This is the lower structure of an indoor delivery robot, 300 a year. Measure from the middle of the base at floor level, y to the rear. It holds a 190 x 150 x 90 mm battery of 4.8 kg as low as a 20 mm ground clearance allows; the pack comes out downward, and its straps' feet reach x ±114 at y ±45. Two rear casters, rated 40 kg each and with 22 mm of trail, bolt up against a face 86 mm high at (±160, 162), on four M5 holes at ±32 and ±22. Posts with M6 threads stand on its upper side at (±62, -135) and (±104, 162), and carry the plate above. Bumper hangers screw up from below at (0, ±218). A 2 mm tray carries the pack and closes the well from below, on four M4 screws at (±75, ±89). M4 screws also hold two converters at (±160, 124) and (±160, 200), the scanner's bracket at (±50, -193) and (±50, -217), and the charging contacts' bracket at (±10, -233). Four drop-off sensors hang on M3 screws at (±39, ±233) and (±65, ±233), and the power board stands on clinched standoffs at (±78, 122) and (±78, 230). Each bumper has a switch with an M8 barrel at x 0 and two springs on M4 screws at x ±35, all 40.5 mm high on the upright face at y ±110. Two front casters hang from other parts and sweep 131 mm circles about (±144, -158), moving 12 mm fore and aft. The covers leave 480 x 530 mm.

The battery wants to be low and the casters need height, so the sheet steps: a well floor at 30 mm between two wings at 90 mm. Four bends in one laser-cut 4 mm steel blank do that without a weld. The upright webs stand 212 mm apart, which leaves room round the pack. Eight holes can't be cut to size in the blank: the six in the webs and the power board's two at y 122 begin only 2.4 to 5.9 mm from a bend, where 4 mm sheet wants about 8, and bending would pull them out of round. They must be drilled after bending.

A caster turned outward puts its full 392 N on the floor 78 mm beside its post. That is 31 N m; over only the 60 mm length of the caster's plate it gives 191 MPa, against 235 for this steel. At 3 mm it would be 340 MPa, so 4 mm it is.

The front wing is only 152 mm wide, and the floor's front corners are cut on arcs, because the front casters swing there. The rear wing keeps its full width for casters and electronics. A 197 x 160 mm hatch with side notches lets battery and straps pass downward. Powder coat protects the steel.

The model, in FreeCAD:

```python
"""Chassis."""

import math

import FreeCAD as App
import Part
from FreeCAD import Vector

base_half, base_nose, base_bow, base_round = 248, 272, 620, 125
bumper_top = 42
chassis_t, well_z, wing_z, well_half, well_y = 4, 30, 90, 134, 106  # upper faces of well and wings
nose_half, web_half = 76, 122  # the front wing lies between the front casters, the rear web between the rear ones
carrier_x = 144
front_caster_y = -158
caster_x = 160
caster_y = 162
caster_holes = (32, 22)
front_sweep = 131
front_shift = 12
base_posts = [(s * x, y) for x, y in ((62, -135), (104, caster_y)) for s in (-1, 1)]
strap_x = 107
strap_y = 45
hatch = (197, 160)
hatch_screw_at = (75, 89)
side_hanger_at = (210, 100)
nose_hanger_y = 218
hangers = [(-side_hanger_at[0], -side_hanger_at[1]), (0, -nose_hanger_y), (side_hanger_at[0], -side_hanger_at[1])]
return_x = 35
tongue_z = bumper_top - 1.5  # springs and switch lie clear of the chassis's bend
cliff_x = 52
cliff_y = 233
cliff_pitch = 26
scanner_y = -205
scanner_foot = 50
holder_x = 10
holder_foot_y = -233
converter_pitch = 76
board_edge = 6
power_size, power_y = (168, 120), 176
sides = (-1, 1)
UP = (0, 0, 1)


def four(x, y, centre=(0, 0)):
    return [(centre[0] + i * x, centre[1] + j * y) for j in sides for i in sides]


def holes(points, d, depth, z=0, way=UP):
    """Flat-ended holes, from a face that looks toward way. Points in two coordinates lie at height z."""
    return [Part.makeCylinder(d / 2, depth, Vector(*(*p, z)[:3]), Vector(*way) * -1) for p in points]


def face(curves):
    return Part.Face(Part.Wire([c.toShape() for c in curves]))


def bent(path, t, r=None):
    """The section of a sheet t thick whose middle follows path, with the inner radius r at each bend."""
    path, r = [Vector(*p, 0) for p in path], r or t
    curves = []
    for course in (path, path[::-1]):  # along one face of the sheet and back along the other
        across = [Vector(0, 0, 1).cross((b - a).normalize()) for a, b in zip(course, course[1:])]
        start = course[0] + across[0] * (t / 2)
        if curves:
            curves.append(Part.LineSegment(end, start))
        else:
            first = start
        for p, a, b in zip(course[1:-1], across, across[1:]):
            turn = 1 if a.cross(b).z > 0 else -1
            centre = p + (a + b) * (turn * (r + t / 2) / (1 + a.dot(b)))
            radius = r if turn > 0 else r + t
            arc = [centre - n * (turn * radius) for n in (a, (a + b).normalize(), b)]
            curves += [Part.LineSegment(start, arc[0]), Part.Arc(*arc)]
            start = arc[2]
        end = course[-1] + across[-1] * (t / 2)
        curves.append(Part.LineSegment(start, end))
    return face([*curves, Part.LineSegment(end, first)])


def mirrored(half):
    """A path or outline on the +x side, completed by its mirror image."""
    return [*half, *[(-x, y) for x, y in half[::-1]]]


def base_plan(inset):
    """Bowed front and back, straight sides and round corners."""
    half, bow, r = base_half - inset, base_bow - inset, base_round - inset
    bow_y = base_bow - base_nose
    x = half - r
    y = math.sqrt((bow - r) ** 2 - x ** 2) - bow_y
    angle = math.atan2(y + bow_y, x)
    corner = [(x + r * math.cos(a), y + r * math.sin(a)) for a in (0, angle / 2, angle)]
    end_x, end_y = corner[-1]
    curves = []
    for s in sides:
        curves += [
            Part.LineSegment(Vector(s * half, -s * y, 0), Vector(s * half, s * y, 0)),
            Part.Arc(*[Vector(s * u, s * v, 0) for u, v in corner]),
            Part.Arc(Vector(s * end_x, s * end_y, 0), Vector(0, s * (bow - bow_y), 0), Vector(-s * end_x, s * end_y, 0)),
            Part.Arc(*[Vector(-s * u, s * v, 0) for u, v in corner[::-1]]),
        ]
    return face(curves)


def rounded_box(x, y, height, r, centre_y=0):
    """A box on the ground with round upright edges."""
    box = Part.makeBox(x, y, height, Vector(-x / 2, centre_y - y / 2, 0))
    return box.makeFillet(r, [e for e in box.Edges if e.BoundBox.ZLength > height / 2])


def board_holes(size, y=0):
    return four(size[0] / 2 - board_edge, size[1] / 2 - board_edge, (0, y))


caster_places, front_caster_places = [[(s * x, y) for s in sides] for x, y in ((caster_x, caster_y), (carrier_x, front_caster_y))]
caster_screws = [hole for centre in caster_places for hole in four(*caster_holes, centre)]
hanger_places = [*hangers, *[(-x, -y) for x, y in hangers]]
nose_hangers = hanger_places[1::3]
converter_screws = four(caster_x, converter_pitch / 2, (0, caster_y))
scanner_feet = four(scanner_foot, 12, (0, scanner_y))
holder_feet = [(s * holder_x, holder_foot_y) for s in sides]
cliff_places = four(cliff_x, cliff_y)
cliff_screws = [(x + s * cliff_pitch / 2, y) for x, y in cliff_places for s in sides]
web_y = well_y + chassis_t


def chassis_plan(height):
    """A narrow wing in front, the well's floor with room for the front casters, and a full wing behind."""
    plan, floor_y = base_plan(26).extrude(Vector(0, 0, height)), well_y - 2 * chassis_t
    outline = Part.makeBox(2 * well_half, 2 * floor_y, height, Vector(-well_half, -floor_y, 0))
    for x, y in front_caster_places:
        outline = outline.cut(Part.makeCylinder(front_sweep / 2 + 1.5, height, Vector(x, y + front_shift, 0)))
    outline = outline.multiFuse([
        Part.makeBox(2 * nose_half, 2 * base_nose, height, Vector(-nose_half, -base_nose, 0)),
        Part.makeBox(2 * web_half, base_nose, height, Vector(-web_half, 0, 0)),
        Part.makeBox(2 * base_half, base_nose, height, Vector(-base_half, web_y + chassis_t, 0)),
    ]).removeSplitter()
    return outline.common(plan).removeSplitter()


def make_chassis():
    """A dropped well for the battery, between two raised wings. The rear one stands on its casters."""
    t = chassis_t
    section = bent(mirrored([(base_nose, wing_z - t / 2), (well_y + t / 2, wing_z - t / 2), (well_y + t / 2, well_z - t / 2)]), t)
    upright = App.Placement(Vector(-base_half, 0, 0), App.Rotation(Vector(1, 1, 1), 120))  # x along y, y along z
    chassis = section.transformed(upright.toMatrix()).extrude(Vector(2 * base_half, 0, 0))
    chassis = chassis.common(chassis_plan(wing_z)).removeSplitter()
    chassis = chassis.cut(rounded_box(*hatch, well_z, 7))  # the battery comes out downward
    for s in sides:
        chassis = chassis.cut(rounded_box(2 * (strap_x + 9), 28, well_z, 2, s * strap_y))  # the straps' feet
    cuts = holes(four(*hatch_screw_at), 4, t, well_z)
    cuts += holes(base_posts + nose_hangers, 6.6, t, wing_z)
    cuts += holes(caster_screws, 5.5, t, wing_z)
    cuts += holes(converter_screws + scanner_feet + holder_feet, 4, t, wing_z)
    cuts += holes(cliff_screws, 3, t, wing_z)
    cuts += holes(board_holes(power_size, power_y), 4.2, t, wing_z)  # clinch standoffs
    for s in sides:
        cuts += holes([(i * return_x, s * web_y, tongue_z) for i in sides], 4, t, way=(0, s, 0))
        cuts += holes([(0, s * web_y, tongue_z)], 8.2, t, way=(0, s, 0))
    return chassis.cut(cuts).removeSplitter()


result = make_chassis()
Part.show(result)
```
